Rain and a daily hosing must stay out of a control box whose flat steel cover, 264 × 274 mm, is screwed on from the front. The box offers a 22 mm wide lip along each long side, with 216 mm clear between them, but along top and bottom only the 1.5 mm edge of its sheet, 270 mm apart over the outside. Six screws, at 117 mm each side of the middle and at 0 and 100 mm above and below it, pass through spacers 10 mm across that hold the cover 2 mm off the box. Switch bodies fill the middle of the opening. The cover is opened for service; 300 boxes are built a year.

The gap is fixed at 2 mm, so the seal must be soft and thicker than that. I take 3 mm closed-cell foam rubber, which the spacers let the screws squeeze by a third and no more. Open-cell foam squeezed so little would soak up the hose water and pass it into the box.

It is one flat frame without joints, cut in a single stroke with a steel-rule die. The outside matches the cover, 264 × 274 mm with 4 mm corners, and the opening is 216 × 226 mm. The band is 24 mm wide all round, so it covers the side lips fully and keeps clear of the switches.

Six 10 mm holes fit round the spacers, with 4 mm of foam left on the inner side and 10 mm on the outer. Along top and bottom the sheet's thin edge bites into the foam 2 mm inside its rim, so the cover must sit squarely there. The frame is glued to the cover and stays with it in service.

The part in CadQuery (millimetres):

```python
"""Cover seal."""

import cadquery as cq

BOX_W = 260
BOX_H = 270
BOX_LIP = 22
COVER_SCREWS = (234, 100, 2, 3)
COVER_SIZE = (BOX_W + 4, BOX_H + 4)
SEAL_INSIDE, SEAL_R, SEAL_T, SEAL_HOLE = (BOX_W - 2 * BOX_LIP, BOX_H - 2 * BOX_LIP), 4, 3, 10

opening = cq.Workplane("XY").rect(*SEAL_INSIDE).extrude(SEAL_T).edges("|Z").fillet(SEAL_R)

seal = (
    cq.Workplane("XY")
    .rect(*COVER_SIZE)
    .extrude(SEAL_T)
    .edges("|Z")
    .fillet(SEAL_R)
    .cut(opening)
    .faces(">Z")
    .workplane(origin=(0, 0, 0))
    .rarray(*COVER_SCREWS)
    .hole(SEAL_HOLE)
)

result = seal
```
